This is the core of a drive wheel for a robot that weighs about 770 kg laden. A polyurethane tread, 180 mm across and about 8 mm thick, will be moulded round it, and must not creep or peel.

The datum is the gearbox's output flange. That flange is 96 mm across, with a 50 mm pilot 6 mm long and six M8 threads on a 76 mm circle. The gearbox body begins 29 mm inboard of the flange face, and the robot's side lies 20 mm outboard. A round cover, 136 mm across and 3 mm thick, sits flush in the outer face on twelve M4 screws on 110 mm, the first 15 degrees from an M8. Six 14 mm holes in the cover, in line with the M8 threads, let the heads of the M8 screws through.

The wheel carries 2.5 kN, 5 kN in knocks, and 90 N m at peak. Quantity: 600 a year.

The room is 49 mm deep, and the flange stands inside it. So the hub is a cup: its rim is 45 mm wide, and the web sits on the flange 27 mm from the inner edge. The tread's middle is then only 4.5 mm from the flange face, and the load hardly tilts the wheel.

I turn it from aluminium in two chuckings. The web is 15 mm thick. Counterbores leave 9 mm under the M8 heads, and the M4 threads run right through.

For the tread there is a rib 30 mm wide, standing 8 mm proud of the 148 mm rim. The polyurethane wraps both its flanks, so it can't walk off sideways even if the bond weakens. The rib's corners are chamfered 2 mm, to spare the tread a sharp edge. The whole outside of the rim, rib and both bands beside it, stays bare of paint and is primed, since the tread's edges bond there too. A recess 3 mm deep takes the cover.

CAD program (CadQuery, mm):

```python
"""Wheel hub. z runs outboard along the axle from the rim's inner edge; the gearbox's flange face lies at z = 27."""

import math
import cadquery as cq

STOUT = 3.04
CLEAR = {3: 3.4, 4: 4.5, 5: 5.5, 6: 6.6, 8: 9, 10: 11}
LEAD_IN = 0.5
WHEEL_R = 90
WHEEL_W = 45
HUB_R = 74
HUB_RIM = 6
HUB_SEAT = 27
HUB_PILOT = 50
TREAD, TYRE_SIDE = 8, 7.5
HUB_BOLT_R, HUB_BOLT_Z, CAP_R, CAP_SCREW_R = 38, 36, 68, 55


def broken(corners):
    """A profile whose corners (radius, z, chamfer) are chamfered."""
    out = []
    for k, (r, z, *size) in enumerate(corners):
        near = [corners[k - 1][:2], corners[(k + 1) % len(corners)][:2]] if size else []
        out += [(r + (a - r) * size[0] / math.dist((a, b), (r, z)), z + (b - z) * size[0] / math.dist((a, b), (r, z))) for a, b in near] or [(r, z)]
    return out


CAP_Z = WHEEL_W - STOUT
HUB_RIB = broken([(HUB_R, 0), (HUB_R, TYRE_SIDE), (WHEEL_R - TREAD, TYRE_SIDE, 2), (WHEEL_R - TREAD, WHEEL_W - TYRE_SIDE, 2), (HUB_R, WHEEL_W - TYRE_SIDE), (HUB_R, WHEEL_W)])
HUB_PROFILE = broken([(HUB_R - HUB_RIM, 0, 1), *HUB_RIB, (CAP_R + 0.3, WHEEL_W, LEAD_IN), (CAP_R + 0.3, CAP_Z), (HUB_PILOT / 2, CAP_Z, LEAD_IN), (HUB_PILOT / 2, HUB_SEAT, LEAD_IN), (HUB_R - HUB_RIM, HUB_SEAT, 2)])

blank = cq.Workplane("XZ").polyline(HUB_PROFILE).close().revolve(360, (0, 0, 0), (0, 1, 0))
hub = (
    blank.copyWorkplane(cq.Workplane("XY", origin=(0, 0, CAP_Z)))
    .polarArray(HUB_BOLT_R, 0, 360, 6)
    .cboreHole(CLEAR[8], 15, CAP_Z - HUB_BOLT_Z, WHEEL_W)
    .polarArray(CAP_SCREW_R, 15, 360, 12)
    .hole(4, CAP_Z - HUB_SEAT)
)

result = hub
```
